- An M10 x 1.5 adjusting screw in a toolholder must keep its place between settings, yet still turn with a hand key. Two of these plugs, on opposite sides, supply the friction.
- Seat in the screw: a blind round hole, 3 mm across, its floor 3 mm from the screw's axis.
- Mating thread in the holder: crests 4.25 mm from that axis, roots 5 mm.
- The plug has to stay in its seat by itself while the screw is run in, and must not jam in the thread roots.
- It works in coolant and oil, and is turned past the thread many times.
- 10,000 a year, for a shop without moulds.

The plug has to give way to a steel thread without wearing it, and still push back, which suits nylon PA6.

Its length sets the friction. At 1.8 mm it reaches 4.8 mm from the axis, so the crests bite 4.8 − 4.25 = 0.55 mm into its middle. There the end stays 0.2 mm short of the thread roots, which leaves the displaced nylon somewhere to go. Only the rim of the flat end brushes the roots, by about 0.04 mm, and nylon gives way to that.

The diameter is 3.1 mm in a 3 mm seat. That 0.1 mm of press holds the plug while the screw is run in, with no glue.

Nothing else is needed, so it is a plain cylinder without a right or wrong way round. It is turned and parted from rod, which needs no mould.

The model, in FreeCAD:

```python
"""Lock plug."""

import FreeCAD as App
import Part
from FreeCAD import Vector

PLUG_D = 3
PLUG_L = 1.8
PLUG_PRESS = 0.1

plug = Part.makeCylinder((PLUG_D + PLUG_PRESS) / 2, PLUG_L)

result = plug
Part.show(result)
```
